We need the bottom plate of a robot pedestal, 1,200 a year. It spreads the robot's load into a concrete floor through four M20 anchors.

Take the plate's centre as datum. A square hollow column, 200 mm outside with 6 mm walls and 12 mm corners, stands there and is welded on all round. It is 406 mm long and carries a top plate 320 mm square with 10 mm corner radii, centred over this one and square to it. The shoulder of the robot is 900 mm above the floor. The customer's floor space is 500 mm square, and an anchor driver must get down beside the column.

Loads: 200 kg of weight, an overturning moment of 2.5 kN m in any direction, and once in a crash a twist of 6.7 kN m about the column. The robot sands to tenths of a millimetre, so rocking matters more than strength. Indoors, dusty.

A flat plate with four holes is a laser job, in S235 because it gets welded; paint follows the welding. I make it 420 mm square with 20 mm corner radii, inside the 500 allowed, and put the anchors on a 350 mm square. That leaves 75 mm from column face to anchor centre for the driver, below the top plate. Straight down from above there is less: the top plate's corner comes within 25 mm of the anchor's axis. A 30 mm socket, about 42 mm across, passes it on a long extension; a wider driver must come in from the side, under the top plate.

Overturning across the diagonal is the worst case: 2,500 / 0.495 = 5.1 kN on one anchor. It bends the corner over 111 mm, on a section about 321 wide. At 20 mm thick that is 566,000 / 21,400 = 26 MPa. Strength would allow much less, but deflection grows with the cube of thinness: 12 mm would rock 4.6 times as far.

In the crash each anchor takes 6.7 / (4 x 0.247) = 6.8 kN of shear, 17 MPa on the hole's edge. The holes are 22 mm, which lets M20 anchors stand slightly off.

The model, in CadQuery:

```python
"""Floor plate."""

import cadquery as cq


def corners(u, v):
    return [(u, v), (-u, v), (-u, -v), (u, -v)]


FLOOR_PLATE = 420
FLOOR_RADIUS = 20
FLOOR_THICK = 20
ANCHORS = corners(175, 175)
ANCHOR_D = 22

plate = (
    cq.Workplane("XY")
    .rect(FLOOR_PLATE, FLOOR_PLATE)
    .extrude(FLOOR_THICK)
    .edges("|Z")
    .fillet(FLOOR_RADIUS)
)
plate = (
    plate.faces(">Z")
    .workplane(origin=(0, 0, FLOOR_THICK))
    .pushPoints(ANCHORS)
    .hole(ANCHOR_D)
)

result = plate
```
